We need a cover over the radio and compass of a cargo drone, which also holds up the radio's whip aerial. Twelve a year.

Datum: the centre of the cover's foot, z up, mm. It stands on a ring of 138 outside and 132 inside diameter. Three lugs, 10 wide and flush with the ring's top, reach inward from it to a radius of 49.5. Three M3 screws rise through these lugs on a 112 circle, at 0°, 120° and 240°, and reach 7 into the cover.

The aerial weighs 22 g and has an M8 stud 10 long, held by a nut 13 across flats and 4 high from inside. It stands on the centre line, pointing up. A steel silencer lies 218 behind the centre line, with its top at z 62. The aerial's foot must be at least 60 higher than that, or the steel shades it.

The compass allows no steel or magnets in the cover itself, and the 2.4 GHz signal must pass. Expect rain, sun and the airstream of flight.

Radio waves have to pass and the compass must not notice the cover, so it is plastic. A mould for 12 a year makes no sense; printed PA12 is tough and needs none. Sun makes bare nylon brittle, so the cover is painted white, with a paint free of metal, which would weaken the signal.

The silencer sets the height. I make the cover 145 mm tall, which puts the aerial's foot 83 mm above the steel. It tapers from 134 mm at the foot, where it meets the ring, to 90 mm at the top, with a 7 mm round along the upper edge. The taper sheds water and saves material where only the aerial's nut needs room. But the water runs down onto the ring, which stands out 2 mm all round, and the foot meets it there in a joint only 1 mm wide. Bare, that wouldn't keep rain from the radio, so the foot is bedded in neutral-cure silicone: a bead is laid all round on the ring before the screws are tightened. What they squeeze out is smoothed to a slope against the foot, so that no water stands on the ledge. Whoever takes the cover off cuts the bead, and lays a new one when it goes back on.

The wall is 2 mm throughout, enough for a 22 g aerial and thin enough for its 10 mm stud to pass wall and nut. The aerial's hole is 8.5 mm.

Threads cut in nylon wear out. Three bosses at the foot, 11 mm high, take M3 brass inserts in 4 mm holes, and leave room beyond them for the screw tips.

CAD program (FreeCAD, mm):

```python
"""Dome."""

import math

import FreeCAD as App
import Part
from FreeCAD import Vector

INSERT_HOLE, INSERT_L = 4, 4
DOME_D = 134  # the foot is bedded on its ring in neutral-cure silicone, against rain
DOME_TOP_D = 90
DOME_H = 145
DOME_WALL = 2
DOME_PCD = 112


def sin(angle):
    return math.sin(math.radians(angle))


def cos(angle):
    return math.cos(math.radians(angle))


def polar(r, angle):
    return r * cos(angle), r * sin(angle)


def ring_of(pcd, count, start=0):
    return [polar(pcd / 2, start + 360 * k / count) for k in range(count)]


def rounded_cone(r1, r2, h, fillet):
    cone = Part.makeCone(r1, r2, h)
    rim = [e for e in cone.Edges if e.BoundBox.ZMin > h - 1]
    return cone.makeFillet(fillet, rim)


# the wall is measured square to the slope, so it is a little wider along the radius
slope = (DOME_D - DOME_TOP_D) / 2 / DOME_H
inner_r = DOME_D / 2 - DOME_WALL * math.hypot(1, slope)
inner_h = DOME_H - DOME_WALL

dome = rounded_cone(DOME_D / 2, DOME_TOP_D / 2, DOME_H, 7)
dome = dome.cut(rounded_cone(inner_r, inner_r - slope * inner_h, inner_h, 7 - DOME_WALL))

block = Part.makeBox(14, 10, 11, Vector(DOME_PCD / 2 + 2 - 7, -5, 0))
blocks = [block.rotated(Vector(0, 0, 0), Vector(0, 0, 1), 120 * k) for k in range(3)]
dome = dome.multiFuse(blocks).removeSplitter()

for x, y in ring_of(DOME_PCD, 3):
    dome = dome.cut(Part.makeCylinder(INSERT_HOLE / 2, INSERT_L + 5, Vector(x, y, 0)))
dome = dome.cut(Part.makeCylinder(4.25, DOME_H + 1))

result = dome
Part.show(result)
```
